This is the moving plate of a spring-applied holding brake. Springs push it 0.1 mm on to a friction disc; a magnet pulls it back. Datum: brake axis.

- Magnet: pole face 50 mm in diameter, with a coil groove from 28 to 40 mm.
- Six springs, 4.3 mm across, press on it at radius 10.25 mm, with 148 N together when it is pulled in.
- Disc: the lining runs from 33 to 40 mm in diameter.
- Three fixed spacers, 4 mm in diameter, stand at radius 22.5 mm, at 30, 150 and 270°. They guide the plate and take its share of the braking torque, 0.8 N m. They are ground to suit its thickness.
- A 12 mm shaft turns in the middle.
- Needed: 20,000 a year.

The plate has to carry flux, lie flat and slide. Mild steel DC01 does the first at low cost. It is blanked from 3 mm strip and ground on both faces to 2.7 mm, since a bow would use up part of the 0.1 mm gap.

The thickness follows from the flux. A pull of 150 N takes about 0.30 mWb. All of it crosses the plate over the groove's inner edge, where 2π x 14 x 2.7 = 238 mm² carry it at 1.3 T, short of saturation.

The outside matches the 50 mm pole face. The 13 mm bore clears the shaft and leaves the springs a full seat. Three slots, 4.2 mm wide and open at the rim, ride on the spacers with 0.1 mm a side. They end 20.4 mm from the axis, just outside the lining, so the friction face is whole. Each spacer takes 0.8 / (3 x 0.0225) = 12 N.

The part in CadQuery (millimetres):

```python
"""Armature. Three slots ride on the spacers and take the braking torque."""

import cadquery as cq

BRAKE_R = 22.5
ARMATURE_D = 50
ARMATURE_BORE = 13
ARMATURE_T = 2.7
SPACERS, SPACER_D, SPACER_PLAY = (30, 150, 270), 4, 0.2

slot_w = SPACER_D + SPACER_PLAY

slots = (
    cq.Workplane("XY")
    .polarArray(BRAKE_R + 3, SPACERS[0], 360, len(SPACERS))
    .slot2D(6 + slot_w, slot_w)
    .extrude(ARMATURE_T)
)

armature = (
    cq.Workplane("XY")
    .circle(ARMATURE_D / 2)
    .circle(ARMATURE_BORE / 2)
    .extrude(ARMATURE_T)
    .cut(slots)
)

result = armature
```
